A small lift raises a disc-gripping arm along a guide post, driven by a screw. The screw's torque tries to swing the arm round that post. A second, parallel post is needed to stop it.

- It stands between two steel flanges, each 1.2 mm thick, whose facing sides are 112 mm apart. The holes can be cut to suit.
- The motor's mounting plate lies flat on the upper flange, over the post.
- Below the lower flange there is 1 mm of free height.
- The post stands 42.9 mm from the guide post. Up to 7 mm diameter fits.
- A plastic slot in the arm slides along it over 100 mm, dry.
- Motor torque: 40 mN m at most.
- It goes in from above, before the motor.
- 3,000 a year, indoor use.

The side load is small: 40 / 42.9 = 0.93 N. A post 4.96 mm in diameter bends at mid-height by 0.93 x 112³ / (48 x 193,000 x 29.7) = 0.005 mm, so stiffness is no concern.

What matters is a smooth surface for the plastic slot. I turn the post from stainless 303 and grind it; it needs no coating that could wear off.

The lower end has a spigot of 3.46 mm. The shoulder above it rests on the lower flange, so the post cannot fall through. The spigot is 1.8 mm long and stands 0.6 mm out below. The body is 113.2 mm long and ends flush with the top of the upper flange, where the motor's plate keeps it down. It needs no screw or clip. Chamfers of 0.3 mm help it into both holes.

The model, in CadQuery:

```python
"""Steady post. It stops the arm from turning."""

import cadquery as cq

LIFT_UP = 11
LIFT_DOWN = 89
SHEET = 1.2
RUN_PLAY = 0.04
POST_D = 5
POST_TIP = 3.5
BLOCK_Z = (226, 237)
LIFT_TOP, LIFT_FLOOR = BLOCK_Z[1] + LIFT_UP, BLOCK_Z[0] - LIFT_DOWN - 1
STEADY_LENGTH = LIFT_TOP + SHEET - LIFT_FLOOR
POST_SPIGOT = 1.8


length = STEADY_LENGTH

r, tip = (POST_D - RUN_PLAY) / 2, (POST_TIP - RUN_PLAY) / 2
post = (
    cq.Workplane("XZ")
    .polyline([
        (0, -POST_SPIGOT),
        (tip - 0.3, -POST_SPIGOT),
        (tip, 0.3 - POST_SPIGOT),
        (tip, 0),
        (r - 0.3, 0),
        (r, 0.3),
        (r, length - 0.3),
        (r - 0.3, length),
        (0, length),
    ])
    .close()
    .revolve(360, (0, 0, 0), (0, 1, 0))
)

result = post
```
